Inside an oil-filled fin actuator, one shaft joins motor, brake and gear. 144 are needed a year.

Positions in mm from the encoder end:
- 0 to 4: magnetic encoder ring, bore 12. A circuit board stands 2 mm beyond the end.
- 12 to 27: brake hub, bore 12.
- 31 to 41: ball bearing 6003, bore 17.
- 52 to 94: motor rotor, bore 22, bonded on.
- 99 to 109: second 6003.
- 110 to 137: the gear's wave generator, bore 14. Space ends at 150.

A 6 mm rod, which reports the output's angle, runs right through the middle and turns independently. Motor torque is 2.2 N m, 5 N m at peak; the brake holds 2.5 N m. Speed reaches 533 rpm. The parts go on from both ends.

Everything here sits on one axis, so the shaft is turned, from both ends, in 316. It is 140 mm long and steps down from the middle: 22 mm under the rotor, 17 at the bearings, then 14 at the gear and 12 at the brake. Each part slides over the smaller steps to its own place.

The 22 mm length runs from 41 to 99, so its two shoulders set both bearings. Their journals are 0.01 mm over size for a light press. The rotor's seat is 0.04 mm under, which leaves room for adhesive.

A 7 mm bore lets the rod turn with half a millimetre all round. The torque is small even so: 5 N m on the 14 mm end gives 10 MPa, and the brake's 2.5 N m on the 12 mm end gives 8 MPa. That leaves no need for keys. Both ends are 0.03 mm over size and knurled, and hold gear, brake hub and encoder ring by a press fit.

The part in CadQuery (millimetres):

```python
"""Rotor shaft. Knurled at both ends, under wave generator, brake hub and encoder ring; the knurls are left undrawn.

The encoder end lies at z = -172, and +z points to the gear."""

import cadquery as cq

BALL_6003 = (17, 35, 10)
SLIP = 0.04
PRESS = 0.03
JOURNAL = 0.01
edge = 0.3

piece = (
    cq.Workplane("XY", origin=(0, 0, -131))
    .circle((22 - SLIP) / 2).extrude(-73 + 131)
    .edges("%CIRCLE").chamfer(edge)
)

# gear end
piece = (
    piece
    .faces(">Z").workplane().circle((BALL_6003[0] + JOURNAL) / 2).extrude(-62 + 73)
    .faces(">Z").edges().chamfer(edge)
    .faces(">Z").workplane().circle((14 + PRESS) / 2).extrude(-32 + 62)
    .faces(">Z").edges().chamfer(edge)
)

# encoder end
piece = (
    piece
    .faces("<Z").workplane().circle((BALL_6003[0] + JOURNAL) / 2).extrude(-131 + 143)
    .faces("<Z").edges().chamfer(edge)
    .faces("<Z").workplane().circle((12 + PRESS) / 2).extrude(-143 + 172)
    .faces("<Z").edges().chamfer(edge)
)

# bore
result = (
    piece
    .faces(">Z").workplane().hole(7)
    .edges("%CIRCLE").edges(cq.selectors.RadiusNthSelector(0)).chamfer(edge)
)
```
